- The end piece of a toy scorpion's tail: it ties two struts together and carries the sting.
- The sting is an M4 screw that points forward and stands out 28 mm. Datum: its hole, at the piece's front.
- The struts are flat strips with inner faces 23 mm apart. They rise forward at 45° and have two rows of M4 holes, 8 mm apart.
- Screws through each strut: 31.3 mm behind the datum and 14.6 below it, and 25.7 behind and 2.3 above.
- Children lift the whole robot here: 20 N up at the sting's end.
- It should take other parts on the 8 mm grid. Needed: 20,000 a year.

Two parallel struts and a forward-facing hole between them ask for a U: a web for the sting and a leg along each strut. One blank of 2 mm 5052-H32 gives all three, with two bends of 2 mm radius. The legs' outer faces are 23 mm apart and lie flat inside the struts, so no spacers are needed.

Each leg is 16 mm wide and cranked by 45°. Its rear part follows the strut's double row of holes, and its front part runs level into the web. The web has a second hole 8 mm above the sting's.

The lift, taken at the end of the sting's cap, loads the legs edge-on. At the nearer screw each sees 10 N × 56 mm over about 49 mm³, or 11 MPa. The screws are 18 mm apart and share the moment about their middle, 10 N × 58.5 mm, at about 33 N each. The web round the sting's nut sees the sharpest bending, so that is the place to test.

Left bare, the sting's end is a screw 4 mm across that could pierce a child's skin or eye. So it carries a smooth, round nylon cap, 10 mm across and 10 mm long, which spreads a push over up to six times the area. A knock in the eye would still hurt.

A push-on cap could be pulled off. This one has a tight M4 thread, 8 mm deep, and is screwed on right after the sting's nut, until the screw meets its 2 mm floor. A tug of 100 N on some 50 mm² of thread is 2 MPa in shear, and nylon bears about 20. The cap ends 20 mm ahead of the web, so the hole above the sting stays free.

CAD program (CadQuery, mm):

```python
"""Tail tip. A U whose cranked legs lie on the struts; measured from the sting's hole on the web's front face, y up and z to the rear."""

from math import cos, radians, sin
import cadquery as cq

GRID = 8  # toy-brick pitch
EDGE = GRID / 2
HOLE_D = 4.2
SHEET = 2
BEND_R = 2
CORNER_R = 2
CRANK = 45
TAIL_X = 11.5
STRUT_TIP_ROWS = 3
TIP_REACH = 20


def polar(r, angle, centre=(0, 0)):
    return centre[0] + r * cos(radians(angle)), centre[1] + r * sin(radians(angle))


def cranked(legs, turns, edge):
    """Outline and holes of a two-row strip. It starts along +y with its outer row on x = 0 and turns left round single corner holes."""
    at, heading, found, outer, inner = (0, -GRID), 90, [], [(edge, -edge)], [(-GRID - edge, -edge)]
    for k, pairs in enumerate(legs):
        for _ in range(pairs):
            at = polar(GRID, heading, at)
            found += [at, polar(GRID, heading + 90, at)]
        if k < turns:
            at = polar(GRID, heading, at)
            found.append(at)
            mitre = cos(radians(CRANK / 2))
            outer.append(polar(edge / mitre, heading + CRANK / 2 - 90, at))
            inner.append(polar((GRID + edge) / mitre, heading + CRANK / 2 + 90, at))
            heading += CRANK
    end = polar(edge, heading, at)
    return [*outer, polar(edge, heading - 90, end), polar(GRID + edge, heading + 90, end), *reversed(inner)], found


flat, rise = TAIL_X - SHEET - BEND_R, SHEET + BEND_R
points, pairs = cranked((STRUT_TIP_ROWS, 1), 1, EDGE)
corner = pairs[2 * STRUT_TIP_ROWS]


def on_leg(p):
    """From the strip's coordinates to height above the sting and distance behind the bend."""
    dx, dy = p[0] - corner[0], p[1] - corner[1]
    along, across = polar(1, 90 + CRANK), polar(1, CRANK)
    return GRID + dx * across[0] + dy * across[1], TIP_REACH - rise - dx * along[0] - dy * along[1]


shape = [on_leg(p) for p in points]
shape[2:4] = [(GRID + EDGE, 0), (-EDGE, 0)]

# half of the web with its bend
web = (
    cq.Workplane("XZ", origin=(0, GRID + EDGE, 0))
    .moveTo(0, 0)
    .lineTo(flat, 0)
    .threePointArc(polar(rise, -45, (flat, rise)), (TAIL_X, rise))
    .lineTo(TAIL_X - SHEET, rise)
    .threePointArc(polar(BEND_R, -45, (flat, rise)), (flat, SHEET))
    .lineTo(0, SHEET)
    .close()
    .extrude(GRID + 2 * EDGE)
)

# cranked leg, square where it meets the bend
leg = (
    cq.Workplane("YZ", origin=(TAIL_X - SHEET, 0, rise))
    .polyline(shape)
    .close()
    .extrude(SHEET)
    .edges("|X and (not <Z)")
    .fillet(CORNER_R)
)
leg_holes = (
    cq.Workplane("YZ", origin=(TAIL_X - SHEET, 0, rise))
    .pushPoints([on_leg(p) for p in pairs])
    .circle(HOLE_D / 2)
    .extrude(SHEET)
)

half = web.union(leg.cut(leg_holes))
web_holes = cq.Workplane("XY").pushPoints([(0, 0), (0, GRID)]).circle(HOLE_D / 2).extrude(SHEET)

result = half.union(half.mirror("YZ")).cut(web_holes)
```
